Design the top fitting that seats the bare conductor of a 10 kV line on its post. The datum is the flat clamp face; distances run down the post.
- Conductor: 10 to 28 mm thick, centred by the seat whatever its size, its underside about 9.5 mm down.
- A loose keeper holds it with two M8 bolts 46 mm apart, 12.5 kN together. They reach 20 mm down when the clamp is empty.
- Insulating rod: 30 mm across, its end at 26.7 mm. The next metal on the rod is at 126.7 mm, and 60 mm must stay free between.
- Rubber covers the fitting from about 33 mm on and is sealed at its lower edge.
- The spark gap beside the post is 79 mm. The way from this fitting round a 150 mm shed, at 92 mm, to an arm at 102 mm must be longer.
- Side pull 4 kN.
- Outdoors, galvanised neighbours; 20,000 a year.

A groove, a dome and a slim barrel in one piece suit a sand casting in steel, parted through the axis. The face, the barrel's outside and its grooves are then machined, as a sand mould would not hold ribs 2 mm wide. Hot-dip galvanising keeps off the rust. The socket and the bolts' threads are cut last, so that no zinc spoils their fit, and the threads are greased.

The groove is 30 mm wide and 9.5 deep. Over its middle 24 mm the floor is a V sloped at 20 degrees, which centres thick and thin conductors alike. Toward the mouths it flattens, and it falls by 2 degrees, the pattern's draft.

The head is 66 mm across to take the bolts. Their holes run right through the dome, so in an empty clamp the tips can stand out below. Under the dome it narrows to a 35 mm neck and a 38 mm barrel. The slim barrel keeps the way round the shed at 93 mm, and its 4 mm wall can be crimped on the rod. It ends at 58 mm, which leaves 69 mm of rod free. Two grooves near its mouth key the rubber.

The part in FreeCAD (millimetres):

```python
"""Head fitting, drawn upside down: the clamp face is at z = 0, and z runs down the post."""

import FreeCAD as App
import Part
from FreeCAD import Vector
from math import cos, pi, radians, sin, sqrt, tan

ROD_D = 30  # 180 MPa at 4 kN across the head; the bores round it are drawn as crimped
ROD_Z = 40
BARREL_EDGE = 2
SEAL_W, SEAL_DEPTH = 2, 1  # grooves that key the rubber
SEAL_AT = (4, 8)  # from the mouth, on a lip that is not crimped
LEAD_IN = 0.5
BOLT_D = 8
BOLT_HEAD = 5.3
BOLT_X = 23
LOCK_T = 2
KEEPER_T = 6
FACE_Z = BOLT_HEAD + LOCK_T + KEEPER_T
HEAD_D, HEAD_FACE_D, RIM_H = 66, 64.5, 11
NECK_D, NECK_FILLET = 35, 5
DOME_H, DOME_R = 21.5, 45
FLARE_H = (26, 29)  # from the neck out to the barrel
HEAD_BARREL_D, HEAD_H = 38, 58  # slim, so that the way round the last shed is 93 mm, well over the gap
GROOVE_W, GROOVE_DEPTH, GROOVE_R, GROOVE_FLANK, GROOVE_DRAFT = 30, 9.5, 5, 52, 2
VEE_L, VEE_SLOPE, MOUTH_SLOPE = 24, 20, 5  # under the keeper the floor is a V that centres the conductor
HEAD_SOCKET = FACE_Z + HEAD_H - ROD_Z


def arc(centre, start, end):
    """The short arc round this centre."""
    middle = ((start - centre) + (end - centre)).normalize() * (start - centre).Length
    return Part.Arc(start, centre + middle, end)


def fillet(before, corner, after, radius):
    """The arc that rounds the corner between two straight lines."""
    a = (before - corner).normalize()
    b = (after - corner).normalize()
    half = a.getAngle(b) / 2
    centre = corner + (a + b).normalize() * (radius / sin(half))
    setback = radius / tan(half)
    return arc(centre, corner + a * setback, corner + b * setback)


def outline(parts):
    """A closed wire through these points and arcs, with straight lines between them."""
    ends = [(p, p) if isinstance(p, Vector) else (p.StartPoint, p.EndPoint) for p in parts]
    edges = []
    for part, (start, end), (following, _) in zip(parts, ends, ends[1:] + ends[:1]):
        if not isinstance(part, Vector):
            edges.append(part.toShape())
        if (following - end).Length > 1e-6:
            edges.append(Part.LineSegment(end, following).toShape())
    return Part.Wire(edges)


def groove_section(y, slope):
    """The groove's outline across the conductor, carried out past the face."""
    lift = abs(y) * tan(radians(GROOVE_DRAFT))
    root = GROOVE_DEPTH - GROOVE_R + GROOVE_R / cos(radians(slope))
    flank, floor = tan(radians(GROOVE_FLANK)), tan(radians(slope))
    side = (GROOVE_W / 2 * flank - root) / (flank - floor)
    foot = GROOVE_W / 2 + GROOVE_R / flank
    left_foot, left, top, right, right_foot = [
        Vector(x, y, z + lift)
        for x, z in ((-foot, -GROOVE_R), (-side, root - side * floor), (0, root),
                     (side, root - side * floor), (foot, -GROOVE_R))
    ]
    return outline([
        left_foot,
        fillet(left_foot, left, top, GROOVE_R),
        fillet(left, top, right, GROOVE_R),
        fillet(top, right, right_foot, GROOVE_R),
        right_foot,
    ])


def conductor_groove():
    """The seat as cast: it deepens, and its floor flattens, from the middle toward both mouths."""
    mouth = HEAD_D / 2 + 1
    sections = [
        groove_section(y, slope)
        for y, slope in ((-mouth, MOUTH_SLOPE), (-VEE_L / 2, VEE_SLOPE), (0, VEE_SLOPE),
                         (VEE_L / 2, VEE_SLOPE), (mouth, MOUTH_SLOPE))
    ]
    return Part.makeLoft(sections, True, True)


bore, barrel, neck = ROD_D / 2, HEAD_BARREL_D / 2, NECK_D / 2

# dome, and the fillet from it into the neck
rim = Vector(HEAD_D / 2, 0, RIM_H)
chord = Vector(neck, 0, DOME_H) - rim
outward = Vector(chord.z, 0, -chord.x).normalize()
dome_centre = rim + chord * 0.5 - outward * sqrt(DOME_R**2 - (chord.Length / 2)**2)
fillet_x = neck + NECK_FILLET
fillet_z = dome_centre.z + sqrt((DOME_R + NECK_FILLET)**2 - (fillet_x - dome_centre.x)**2)
fillet_centre = Vector(fillet_x, 0, fillet_z)
dome_end = dome_centre + (fillet_centre - dome_centre).normalize() * DOME_R

flare_start, flare_end = Vector(neck, 0, FLARE_H[0]), Vector(barrel, 0, FLARE_H[1])
profile = [
    arc(dome_centre, rim, dome_end),
    arc(fillet_centre, dome_end, Vector(neck, 0, fillet_z)),
    fillet(Vector(neck, 0, DOME_H), flare_start, flare_end, NECK_FILLET),
    flare_end,
]
for at in sorted(SEAL_AT, reverse=True):
    low, high = HEAD_H - at - SEAL_W / 2, HEAD_H - at + SEAL_W / 2
    profile += [
        Vector(barrel, 0, low),
        Vector(barrel - SEAL_DEPTH, 0, low),
        Vector(barrel - SEAL_DEPTH, 0, high),
        Vector(barrel, 0, high),
    ]
profile += [
    fillet(flare_end, Vector(barrel, 0, HEAD_H), Vector(bore, 0, HEAD_H), BARREL_EDGE),
    Vector(bore + LEAD_IN, 0, HEAD_H),
    Vector(bore, 0, HEAD_H - LEAD_IN),
    Vector(bore, 0, HEAD_H - HEAD_SOCKET),
    Vector(0, 0, HEAD_H - HEAD_SOCKET),
    Vector(0, 0, 0),
    Vector(HEAD_FACE_D / 2, 0, 0),
]
head = Part.Face(outline(profile)).revolve(Vector(0, 0, 0), Vector(0, 0, 1), 360)
head = head.cut(conductor_groove())
for x in (-BOLT_X, BOLT_X):
    head = head.cut(Part.makeCylinder(BOLT_D / 2, DOME_H + 1, Vector(x, 0, 0)))

result = head.removeSplitter()
Part.show(result)
```
